When somebody leans on the end of this tube furnace, the load must go into a steel arm and not into the quartz tube. This part stands on the arm and holds the saddle plate to which the tube's gland is bolted. Distances along the tube are from the furnace's middle.

- Arm: flat top, 85 mm below the tube's axis, with two lengthwise slots for M5, 34 mm apart, from 230 to 306 mm.
- Saddle: upright plate whose outer face is at 292 mm on the left and 301 mm on the right. Two M4 screws, 38 mm apart, sit 21 mm above the arm. The saddle must set 4 mm up or down.
- Gland flange: up to 99 mm across. It starts at the saddle's outer face, reaches 5 mm outward and moves with the saddle.
- Load: 150 N down at 300 mm.
- One part for both ends; 600 a year.

An angle bracket takes the load straight down into the arm. It is laser cut from 3 mm DC01, folded once and powder coated.

The upright stands against the saddle's outer face, right under the gland's flange. It is 37 mm high and 62 mm wide. A scallop of 54 mm radius about the tube's axis clears the 49.5 mm flange by 4.5 mm, so 0.5 mm is left with the saddle at its lowest. Two upright slots, 12.5 × 4.5 mm, give the 4 mm of setting each way.

The foot runs 77 mm back toward the furnace. Its four holes lie 25 and 53 mm inward of the saddle's outer face, which keeps all four screws within the arm's slots at either end.

At the left end the load acts 11 mm beyond the line where the foot's bend lifts off the arm: 150 × 11 = 1,650 N·mm. The foot is 62 mm wide there, so the stress is 1,650/(62 × 3²/6), or about 18 MPa.

The model, in CadQuery:

```python
"""Support.

x runs outward along the tube from a point 24 mm inward of the saddle's outer face: 268 mm from the furnace's middle on the left, 277 mm on the right.
z = 0 is the arm's top. AXIS_Z, ARM_Z and SADDLE_SCREW_Z are heights above the bench.
"""

import cadquery as cq

SIDES = (-1, 1)
CLEAR = {3: 3.4, 4: 4.5, 5: 5.5}
BASE_H = 220
FOOT_H = 15
PROUD = 1  # the tube's axis lies this far above the furnace's base
AXIS_Z = FOOT_H + BASE_H + PROUD
ARM_Z = 151
ARM_SLOT_Y = 17
SUPPORT_T, SUPPORT_W, SUPPORT_H = 3, 62, 37
SUPPORT_HEEL, SUPPORT_HOLES = -50, (-29, -1)  # along x, from the origin
SADDLE_SCREW_Y = 19
SADDLE_SCREW_Z = 172
SADDLE_LIFT = 4
SUPPORT_SCALLOP = 108
SLEEVE_L = 29
FLANGE_T = 5
SUPPORT_FACE = SLEEVE_L - FLANGE_T + SUPPORT_T
FOOT_HOLES = [(x, s * ARM_SLOT_Y) for x in SUPPORT_HOLES for s in SIDES]
SADDLE = cq.Workplane("YZ", origin=(SUPPORT_FACE, 0, SADDLE_SCREW_Z - ARM_Z))
SADDLE_HOLES, SADDLE_AXIS = [(s * SADDLE_SCREW_Y, 0) for s in SIDES], (0, AXIS_Z - SADDLE_SCREW_Z)

part = (
    cq.Workplane("XZ")
    .polyline([
        (SUPPORT_HEEL, 0),
        (SUPPORT_FACE, 0),
        (SUPPORT_FACE, SUPPORT_H),
        (SUPPORT_FACE - SUPPORT_T, SUPPORT_H),
        (SUPPORT_FACE - SUPPORT_T, SUPPORT_T),
        (SUPPORT_HEEL, SUPPORT_T),
    ])
    .close()
    .extrude(SUPPORT_W / 2, both=True)
    .edges("|Y and >X and <Z")
    .fillet(2 * SUPPORT_T)
    .edges(cq.selectors.NearestToPointSelector((SUPPORT_FACE - SUPPORT_T, 0, SUPPORT_T)))
    .fillet(SUPPORT_T)
)

foot_holes = cq.Workplane("XY").pushPoints(FOOT_HOLES).circle(CLEAR[5] / 2).extrude(SUPPORT_T)
scallop = SADDLE.center(*SADDLE_AXIS).circle(SUPPORT_SCALLOP / 2).extrude(SUPPORT_T, both=True)  # clears the flange
saddle_slots = (
    SADDLE.pushPoints(SADDLE_HOLES)
    .slot2D(2 * SADDLE_LIFT + CLEAR[4], CLEAR[4], 90)
    .extrude(-SUPPORT_T)
)

result = part.cut(foot_holes).cut(scallop).cut(saddle_slots)
```
